Finger tendons in a prosthetic hand turn round small pulleys that stand above the palm plate. One post carries each pulley.
- Plate: 2 mm thick, top face at z 0, with a Ø3.00 hole for the post. Nothing may stand out behind the plate.
- Pulley: Ø5, 1.5 mm wide, centred over the hole, from z 5.6 to 7.1.
- Its pin has a Ø2.03 spigot, 1.7 mm long, that presses in from above at z 5.5.
- The Ø0.5 tendon turns by up to 94° with a pull of 45 N, so the pulley is pushed sideways with 66 N.
- When the tendon goes slack it must not jump out of the groove.
- The posts are fitted once and never removed. 200 a year.

The sideways push is what sizes the post: 66 N at the pulley's middle, 6.35 mm above the plate, makes 420 N mm at its foot. On a 3 mm spigot that is 420/2.65 = 158 MPa, which 7075-T6 carries with room to spare.

The spigot is 3.03 mm in diameter for a press fit, with a 0.25 mm lead, and ends 0.1 mm short of the plate's back. Above it the post is 4 mm across and gives the joint a shoulder.

A slack tendon lifts out of the groove where it bends round the rim. On that side the post runs out into a narrow horn with a 1.2 mm stud, up to the pulley's top. The stud stands 0.2 mm off the rim, so a 0.5 mm cord can't get past. The horn makes the post a milled piece, and it is turned to the right side when pressed in.

The pin's hole is Ø2 and 2.5 mm deep, deeper than the spigot.

The model, in CadQuery:

```python
"""Guide post."""

import math
import cadquery as cq

PLATE_T = 2
SADDLE_TOP = 5.5
LEVER_Z = SADDLE_TOP + 0.1
PIVOT_SEAT = 2
PIVOT_HOLE = 2.5
GUIDE_D = 5
GUIDE_W = 1.5
KEEPER_D, KEEPER_GAP = 1.2, 0.2  # a stud at a pulley's rim shuts a slack tendon into the groove
KEEPER_R, KEEPER_TOP = GUIDE_D / 2 + KEEPER_GAP + KEEPER_D / 2, LEVER_Z + GUIDE_W
POST_D = 4
POST_HORN = 1.4
POST_SPIGOT = 3.03
POST_LEAD = 0.25


def point(d):
    """Height of a 118 degree drill point."""
    return d / 2 / math.tan(math.radians(59))


def drilled(d, depth):
    """A blind hole from the origin toward -Z."""
    return (
        cq.Workplane("XZ")
        .polyline([(0, 0), (d / 2, 0), (d / 2, -depth), (0, -depth - point(d))])
        .close()
        .revolve(360, (0, 0, 0), (0, 1, 0))
    )


def polar(r, degrees):
    return r * math.cos(math.radians(degrees)), r * math.sin(math.radians(degrees))


def teardrop(first, second, length):
    """Two circles, the second on +X, and their tangents."""
    lean = math.degrees(math.asin((first - second) / 2 / length))
    (a, b), (c, d) = polar(first / 2, 90 - lean), polar(second / 2, 90 - lean)
    return (
        cq.Workplane("XY")
        .moveTo(a, b)
        .threePointArc((-first / 2, 0), (a, -b))
        .lineTo(length + c, -d)
        .threePointArc((length + second / 2, 0), (length + c, d))
        .close()
    )


POST_FOOT = 0.1 - PLATE_T

keeper = (
    cq.Workplane("XY", origin=(KEEPER_R, 0, SADDLE_TOP))
    .circle(KEEPER_D / 2)
    .extrude(KEEPER_TOP - SADDLE_TOP)
)
spigot = (
    cq.Workplane("XY")
    .circle(POST_SPIGOT / 2)
    .extrude(POST_FOOT)
    .faces("<Z")
    .chamfer(POST_LEAD)
)

result = (
    teardrop(POST_D, POST_HORN, KEEPER_R)
    .extrude(SADDLE_TOP)
    .union(keeper)
    .union(spigot)
    .cut(drilled(PIVOT_SEAT, PIVOT_HOLE).translate((0, 0, SADDLE_TOP)))
)
```
